- Closes the top of a swivel-caster tower inside a mower's sealed housing. Below it is wet, above it are electronics (IP66).
- Datum: tower's top face on the swivel axis, z up, mm.
- Tower: flat face between 27 and 31.6 diameter; holes for 3.9 screws at (±23.5, 0). A bearing of 26 outside diameter lies flush in it and may push up with 55 N.
- The caster's pin carries a clip, 16.3 across and up to z 9, and a magnet up to z 14.5. Both drop 8 when the mower is lifted.
- A spring stands on the clip: 14 outside, 19.9 free, 0.22 N/mm. It should press with about 3 N at rest and still 1 N after the drop.
- Sensor board above: underside at z 24.5, two holes 23 apart for 2.2 screws. Its chip lies 6 beside the line of holes and belongs on the axis.
- 60,000 a year.

The sensor must read the magnet through the cap, so it has to be non-magnetic; a plastic moulding also carries the board's bosses for nothing. PC-ABS holds its shape well enough for a sealing face.

The spring sets the ceiling. Pressed to 6.9 mm it gives 0.22 × 13 = 2.9 N, so the ceiling lies at z 15.9. After the drop the spring is 14.9 mm long and still gives 0.22 × 5 = 1.1 N. The magnet keeps 1.4 mm below the ceiling. Six short ribs centre the spring.

A groove 1.15 mm deep in the underside holds a 27 × 1.5 mm O-ring on the tower's face, squeezed by 23 %. Inside it, the cap's rim overlaps the bearing's outer ring and shuts it in. The 3 mm flange runs out to the two screws, which share the 55 N.

Two bosses, 6 mm off the axis and 23 mm apart, put the chip right over the magnet.

CAD program (FreeCAD, mm):

```python
"""Caster cap. z = 0 lies on the tower."""

import math
import FreeCAD as App
import Part
from FreeCAD import Vector

WALL = 3  # the flange's thickness
DRAFT = 1
PILOT = 3.1
CLEAR = 4.4
TINY_PILOT = 1.75
TINY_BOSS = 5
CASTER_DROP = 8
CASTER_TOP_Z = 140
CASTER_CAP_Z = 158.5
CASTER_CAP_SCREW = 23.5
STEM_CLIP_Z = CASTER_TOP_Z + CASTER_DROP
CAP_ROOF, CLIP_T = 2.6, 1
DROP_SPRING = (14, 0.7, CASTER_CAP_Z - CAP_ROOF - STEM_CLIP_Z - CLIP_T)
HALL_BOSS_H = 6
HALL_HOLES = [(-11.5, 0), (11.5, 0)]
HALL_CHIP_Y = -6


def tan(degrees):
    return math.tan(math.radians(degrees))


def polar(r, degrees):
    return r * math.cos(math.radians(degrees)), r * math.sin(math.radians(degrees))


def post(at, d, root, tip, draft=DRAFT):
    """A drafted round along z, d across at its tip and wider toward its root."""
    base, way, h = Vector(at[0], at[1], root), Vector(0, 0, tip - root), abs(tip - root)
    return Part.makeCone(d / 2 + h * tan(draft), d / 2, h, base, way) if draft else Part.makeCylinder(d / 2, h, base, way)


def bore(at, d, z0, z1):
    return post(at, d, z0, z1, 0)


def lead_in(at, d, mouth, way, size=0.5):
    """The chamfer at the mouth of a hole that runs along way (1: up)."""
    return post(at, d - 0.2, mouth - way * 0.1, mouth + way * (size + 0.1), 45)


def pilots(places, mouth, deep, d=PILOT):
    """Chamfered holes, d across at the mouth: drafted where a screw forms its thread, straight where they are seats."""
    way, draft = 1 if deep > 0 else -1, 0.5 if d <= PILOT else 0
    return [post(at, d - 2 * abs(deep) * tan(draft), mouth - way * 0.1, mouth + deep, draft).fuse(lead_in(at, d, mouth, way, 0.5 if d > 3 else 0.3)) for at in places]


def rectangle(length, width, z):
    x, y = length / 2, width / 2
    return Part.makePolygon([Vector(-x, -y, z), Vector(x, -y, z), Vector(x, y, z), Vector(-x, y, z), Vector(-x, -y, z)])


def rib(a, b, t, root, tip, draft=0.5):
    """A drafted rib from a to b, t thick at its tip."""
    length, h = math.dist(a, b), abs(tip - root)
    grow = h * tan(draft)
    wedge = Part.makeLoft([rectangle(length + 2 * grow, t + 2 * grow, root), rectangle(length, t, tip)], True, True)
    turn = App.Rotation(Vector(0, 0, 1), math.degrees(math.atan2(b[1] - a[1], b[0] - a[0])))
    place = App.Placement(Vector((a[0] + b[0]) / 2, (a[1] + b[1]) / 2, 0), turn)
    return wedge.transformed(place.toMatrix())


def sleeve(inner, outer, z0, z1):
    return bore((0, 0), outer, z0, z1).cut(bore((0, 0), inner, z0, z1))


def slot(c, r, height):
    """A slot on z = 0, its ends' centres at -c and c along x."""
    outline = Part.Wire([
        Part.LineSegment(Vector(-c, -r, 0), Vector(c, -r, 0)).toShape(),
        Part.Arc(Vector(c, -r, 0), Vector(c + r, 0, 0), Vector(c, r, 0)).toShape(),
        Part.LineSegment(Vector(c, r, 0), Vector(-c, r, 0)).toShape(),
        Part.Arc(Vector(-c, r, 0), Vector(-c - r, 0, 0), Vector(-c, -r, 0)).toShape(),
    ])
    return Part.Face(outline).extrude(Vector(0, 0, height))


h, screws = CASTER_CAP_Z - CASTER_TOP_Z, [(CASTER_CAP_SCREW, 0), (-CASTER_CAP_SCREW, 0)]
bosses = [(-HALL_CHIP_Y, x) for x, _ in HALL_HOLES]  # they set the Hall chip over the stem's magnet

cap = slot(CASTER_CAP_SCREW, 6, WALL).fuse(Part.makeCylinder(17, WALL)).removeSplitter()
cap = cap.fuse([post((0, 0), 30, 1, h), *(post(at, TINY_BOSS, 1, h + HALL_BOSS_H) for at in bosses)]).removeSplitter()
cap = cap.cut([post((0, 0), 24, -0.1, h - CAP_ROOF), *(bore(at, CLEAR, -1, 5) for at in screws), *pilots(bosses, h + HALL_BOSS_H, -HALL_BOSS_H - 0.5, TINY_PILOT)])
cap = cap.cut(sleeve(26.4, 30.6, 0, 1.15))  # for a 27 x 1.5 O-ring
cap = cap.fuse([rib(polar(DROP_SPRING[0] / 2 + 0.3, a), polar(13, a), 1.4, h - 1, h - CAP_ROOF - 3) for a in range(30, 360, 60)])  # they centre the drop spring

result = cap.removeSplitter()
Part.show(result)
```
